The front caster of a small floor robot swivels on this part, and its owner pulls the caster out by hand to clear hair. Distances run along the swivel axis from the mouth of the chassis socket.

1. The socket is a 4.1 mm bore, 17 mm deep and open at its far end. A springy bead narrows it to 3.34 mm between 16.0 and 16.5 mm deep, with ramps on both sides.
2. The plastic caster body turns on the part through a 4.2 mm bore. Its retaining face lies 6.3 mm outside the mouth.
3. A 20 mm roller turns beyond that face, its axis 18 mm outside the mouth and 6 mm to one side. Don't touch it.
4. Take 10 N sideways at the floor, 28 mm outside the mouth.
5. Resist damp. 50,000 a year.

A headed pin does all of this: the head keeps the body on, the shank is its pivot, and a groove takes the bead.

The shank is 4 mm thick, which leaves running play in both bores. The side load bends it at the socket's mouth: 10 N × 28 mm / 6.28 mm³ = 45 MPa, low for steel.

Low-carbon steel is cold headed, since one blow forms the head and points the tip without waste. The groove is then rolled, and 5 µm of zinc keeps off rust. The head is 7 mm across and only 1.3 mm high, so that it stays clear of the roller. The groove is 3.3 mm in diameter and 1.5 mm wide, room for the bead and most of its ramps. The tip runs 2 mm past the socket, and its 0.3 mm bevel helps it in.

CAD program (FreeCAD, mm):

```python
"""Caster stem. The socket's mouth lies at z = 52, and z runs out of it toward the roller."""

import FreeCAD as App
import Part
from FreeCAD import Vector

CASTER_ROLLER_D = 20
CASTER_AXLE_Z = 70
STEM_D = 4
STEM_Z = 35
STEM_HEAD = (7, 1.3)
STEM_SEAT, STEM_TIP = CASTER_AXLE_Z - CASTER_ROLLER_D / 2 - 1.5, STEM_Z - 2
STEM_GROOVE = (STEM_D - 0.7, STEM_Z + 0.1, STEM_Z + 1.6)  # the collet of the chassis snaps into it


def peg(x, y, root, tip, d, lead=0.3):
    """A pin that stands from root down to tip, with a lead-in at the tip."""
    pin = Part.makeCylinder(d / 2, root - tip, Vector(x, y, tip))
    return pin.makeChamfer(lead, [e for e in pin.Edges if abs(e.CenterOfMass.z - tip) < 1e-6])


r, (head_d, head_h), (groove_d, low, high) = STEM_D / 2, STEM_HEAD, STEM_GROOVE

head = Part.makeCylinder(head_d / 2, head_h, Vector(0, 0, STEM_SEAT))
head = head.makeFillet(0.3, [e for e in head.Edges if abs(e.CenterOfMass.z - STEM_SEAT - head_h) < 1e-6])
stem = head.fuse(peg(0, 0, STEM_SEAT, STEM_TIP, STEM_D)).removeSplitter()

groove = Part.makeCylinder(r + 1, high - low, Vector(0, 0, low))
groove = groove.cut(Part.makeCylinder(groove_d / 2, high - low, Vector(0, 0, low)))
stem = stem.cut(groove)

result = stem
Part.show(result)
```
